Design the cage for one row of a crossed roller guide.
- It holds eight steel rollers, 3 mm in diameter and 2.8 mm long. Each is tilted 45° from upright across the track, and turned 90° from the next.
- The track is two facing 90° grooves with roots 2.12 mm from the track's axis. The steel faces beside the grooves are 1.2 mm apart.
- Room above and below the axis: 4 mm.
- At one end of the travel the two grooves overlap over only 35.5 mm. Plates close them there, from 0.6 mm off the axis outward.
- Rollers must stay in place when the row is picked up for assembly.
- The cage travels at up to 250 mm/s in grease, -10 to 60 °C, and carries no load.
- 6,000 a year.

Eight rollers at 4 mm pitch fit a cage 33.4 mm long, which leaves 2.1 mm of the shortest overlap for creep.

A strip 0.8 mm thick runs in the 1.2 mm gap. Between the rollers it swells into blocks that follow the vee grooves with about 0.2 mm of clearance. The blocks reach 1.3 mm from the axis, so the end plates catch them by 0.7 mm.

Each pocket has lips 2.8 mm apart. A 3 mm roller snaps past them into a 3.1 mm cradle cut at 45°, which sets its tilt and lets it turn. The row can then be lifted as one piece.

Acetal gives at the lips, slides well on steel and moulds finely enough for walls of 0.9 mm between cradles. The mould parts along the middle of the strip, and its cores strip past the lips by 0.15 mm a side.

The model, in build123d:

```python
"""Roller spacer. A strip that runs in the gap, with a block between each two rollers that runs in the grooves and cradles both."""

from build123d import *

ROLLER_PITCH = 4
ROLLERS = 8
SPACER_L, SPACER_H, SPACER_T = 33.4, 5.8, 0.8  # the resin spacers of a row are moulded as one cage
SPACER_VEE, SPACER_W = 1.8, 2.6  # the blocks between the rollers
POCKET_H, POCKET_L = 4.1, 2.8  # shorter than a roller is thick: it snaps in past the lips
CRADLE_D, CRADLE_L = 3.1, 2.6  # seat at 45 degrees behind the lips, in which the roller turns freely
ROLLER_Z = [(k - (ROLLERS - 1) / 2) * ROLLER_PITCH for k in range(ROLLERS)]
ROLLER_WAYS = [Vector((-1) ** k, 1, 0).normalized() for k in range(ROLLERS)]  # each is crossed with the next
Z = Vector(0, 0, 1)

with BuildPart() as spacer:
    with BuildSketch():
        RegularPolygon(SPACER_VEE, 4)
        Rectangle(SPACER_W, SPACER_H, mode=Mode.INTERSECT)
        Rectangle(SPACER_T, SPACER_H)
    extrude(amount=SPACER_L / 2, both=True)
    with Locations(*[(0, 0, z) for z in ROLLER_Z]):
        Box(SPACER_W, POCKET_H, POCKET_L, mode=Mode.SUBTRACT)
    with Locations(*[Plane(Z * z, z_dir=way) for z, way in zip(ROLLER_Z, ROLLER_WAYS)]):
        Cylinder(CRADLE_D / 2, CRADLE_L, mode=Mode.SUBTRACT)

result = spacer.part
```
